Between the crank and the fan of a hand blower sits one double gear, which we'd like you to design. It turns freely on a fixed 2.5 mm steel axle. Z runs along that axle.

Input: an acetal gear, 34 teeth, module 0.8, 25°, shift -0.3 module, 16.8 mm away, Z 12.8 to 22.8. Its teeth have 0.6° of draft and are fullest at Z 22.8. It brings 88 N at the pitch line in a jam.

Output: an acetal pinion, 10 teeth, module 0.5, 22.5°, shift +0.3 module, 14.75 mm away, Z 7.4 to 13.6.

The casing's thrust boss is 5.8 mm across and ends at Z 9.8; the cover's is 4.6 mm across and ends at Z 23.0. Below Z 12.2 the gear lies in a pit of 13.1 mm radius with its floor at Z 6.8.

Allow 0.1 mm of backlash in the second mesh. Greased, 600 rpm, 200,000 a year.

The centre distances fix the teeth: 2 × 16.8 / 0.8 - 34 = 8 on the input side, and 2 × 14.75 / 0.5 - 10 = 49 on the output side.

The 8-tooth end is the weak one. At 88 N its roots see about 44 MPa (form factor 0.25), so I use PA6-GF30, which is stronger than acetal and unlike both mating gears. A +0.3 module shift thickens the teeth. They taper by 0.6°, fullest at the wheel's end, the opposite way to the input gear, so the flanks touch along the whole face.

The wheel is 25.3 mm across and 4.4 mm wide. It is hollowed to a 1.8 mm web and rim, so that it doesn't sink. A ring on its underside surrounds the casing's boss, which meets the web at Z 10 with 0.2 mm of float. The bore is 2.6 mm and 12.8 mm long, which keeps the gear from tilting. Both sets of teeth come from the same mould half and run true to each other.

CAD program (CadQuery, mm):

```python
"""Compound gear."""

from math import acos, asin, copysign, cos, degrees, hypot, pi, radians, sin, sqrt, tan
import cadquery as cq

DRAFT = 1
PIN_DRAFT = 0.6
PIN_PLAY = 0.1
FIRST_MODULE = 0.8
FIRST_ANGLE = 25
COMPOUND_TEETH = 8
GEAR_Z = 12.8
GEAR_W = 10
SECOND_MODULE, SECOND_ANGLE, WHEEL_TEETH, FAN_TEETH, WHEEL_Z, WHEEL_W = 0.5, 22.5, 49, 10, 7.4, 4.4  # contact ratio 1.44
SHIFT, PINION_ADDENDUM, WHEEL_ADDENDUM, TIP_ROOM, ROOT_ROUND = 0.3, 0.95, 1.08, 0.2, 0.35  # in modules
BACKLASH, WEB, GEAR_RIM, COMPOUND_HUB_D = 0.1, 1.8, 1.8, 10.5
AXLE_D = 2.5


def polar(r, angle):
    return r * cos(radians(angle)), r * sin(radians(angle))


COMPOUND_Z, COMPOUND_TOP = WHEEL_Z + WHEEL_W - WEB, GEAR_Z + GEAR_W  # the compound gear's thrust faces


def cone(d, z0, z1):
    """A boss or hole of diameter d at z0 that narrows by its draft toward z1."""
    height = abs(z1 - z0)
    boss = cq.Solid.makeCone(
        d / 2, d / 2 - height * tan(radians(DRAFT)), height, cq.Vector(0, 0, z0), cq.Vector(0, 0, z1 - z0)
    )
    return cq.Workplane(obj=boss)


def rod(d, z0, z1):
    """A journal or a bore, without draft."""
    return cq.Workplane("XY", origin=(0, 0, z0)).circle(d / 2).extrude(z1 - z0)


def gear_outline(module, teeth, pressure_angle, fuller=0):
    """The first tooth lies on +X. Pinions are shifted out and wheels in; the wheels give the backlash. fuller grows the outline all round."""
    shift, addendum, thinning = (SHIFT, PINION_ADDENDUM, 0) if teeth <= FAN_TEETH else (-SHIFT, WHEEL_ADDENDUM, BACKLASH)
    alpha, pitch = radians(pressure_angle), module * teeth / 2
    base, tip = pitch * cos(alpha), pitch + module * (shift + addendum) + fuller
    root = tip - module * (PINION_ADDENDUM + WHEEL_ADDENDUM + TIP_ROOM)
    thickness = module * (pi / 2 + 2 * shift * tan(alpha)) - thinning + 2 * fuller / cos(alpha)

    def flank(r):
        """Half the tooth's angle at radius r."""
        roll = acos(min(base / r, 1))
        return degrees(thickness / (2 * pitch) + tan(alpha) - alpha - tan(roll) + roll)

    # the root round touches the root circle at the angle of its centre, and the flank at radius foot
    root_round = ROOT_ROUND * module
    centre = root + root_round
    if root > base:  # it meets the involute
        foot = hypot(base, sqrt(centre**2 - base**2) - root_round)
        centre_angle = flank(centre) + degrees(root_round / base)
    else:  # it meets the radial line below the involute
        foot = sqrt(centre**2 - root_round**2)
        centre_angle = flank(centre) + degrees(asin(root_round / centre))
    start = max(base, foot)
    radii = [start + (tip - start) * (k / 5) ** 1.5 for k in range(6)]

    def round_middle(turn, side):
        middle = cq.Vector(*polar(centre, turn + side * centre_angle))
        ends = cq.Vector(*polar(root, turn + side * centre_angle)) + cq.Vector(*polar(foot, turn + side * flank(foot)))
        return (middle + (ends - middle * 2).normalized() * root_round).toTuple()[:2]

    outline = cq.Workplane("XY").moveTo(*polar(root, -centre_angle))
    for tooth in range(teeth):
        turn = 360 * tooth / teeth
        following = 360 * (tooth + 1) / teeth
        outline = outline.threePointArc(round_middle(turn, -1), polar(foot, turn - flank(foot)))
        if foot < start:
            outline = outline.lineTo(*polar(start, turn - flank(start)))
        outline = (
            outline.spline([polar(r, turn - flank(r)) for r in radii[1:]], includeCurrent=True)
            .lineTo(*polar(tip, turn + flank(tip)))
            .spline([polar(r, turn + flank(r)) for r in radii[-2::-1]], includeCurrent=True)
        )
        if foot < start:
            outline = outline.lineTo(*polar(foot, turn + flank(foot)))
        outline = outline.threePointArc(round_middle(turn, 1), polar(root, turn + centre_angle)).threePointArc(
            polar(root, (turn + following) / 2), polar(root, following - centre_angle)
        )
    return outline.close()


def wide_teeth(teeth, z0, z1):
    """Teeth of the first stage, true at mid-face and drafted from z0 to z1; its two gears lean opposite ways, so that their flanks lie parallel."""
    lean = copysign(tan(radians(PIN_DRAFT)), z1 - z0)
    outlines = [
        gear_outline(FIRST_MODULE, teeth, FIRST_ANGLE, (GEAR_Z + GEAR_W / 2 - z) * lean)
        .val()
        .translate(cq.Vector(0, 0, z))
        for z in (z0, z1)
    ]
    return cq.Workplane(obj=cq.Solid.makeLoft(outlines, True))


def recess(module, teeth, z0, z1):
    """The hollow inside a wheel's rim, from its open side to its web."""
    root_d = module * (teeth - 2 * (SHIFT + PINION_ADDENDUM + TIP_ROOM))
    return cone(root_d - 2 * GEAR_RIM, z0, z1).faces(">Z").edges().fillet(0.6)


result = (
    gear_outline(SECOND_MODULE, WHEEL_TEETH, SECOND_ANGLE)
    .extrude(WHEEL_W)
    .translate((0, 0, WHEEL_Z))
    .cut(recess(SECOND_MODULE, WHEEL_TEETH, WHEEL_Z, COMPOUND_Z))
    .union(cone(COMPOUND_HUB_D, COMPOUND_Z, WHEEL_Z))  # a ring round the casing's thrust boss
    .cut(cone(COMPOUND_HUB_D - 2 * WEB, WHEEL_Z, COMPOUND_Z))
    .union(wide_teeth(COMPOUND_TEETH, WHEEL_Z + WHEEL_W, COMPOUND_TOP))
    .cut(rod(AXLE_D + PIN_PLAY, COMPOUND_Z, COMPOUND_TOP))
)
```
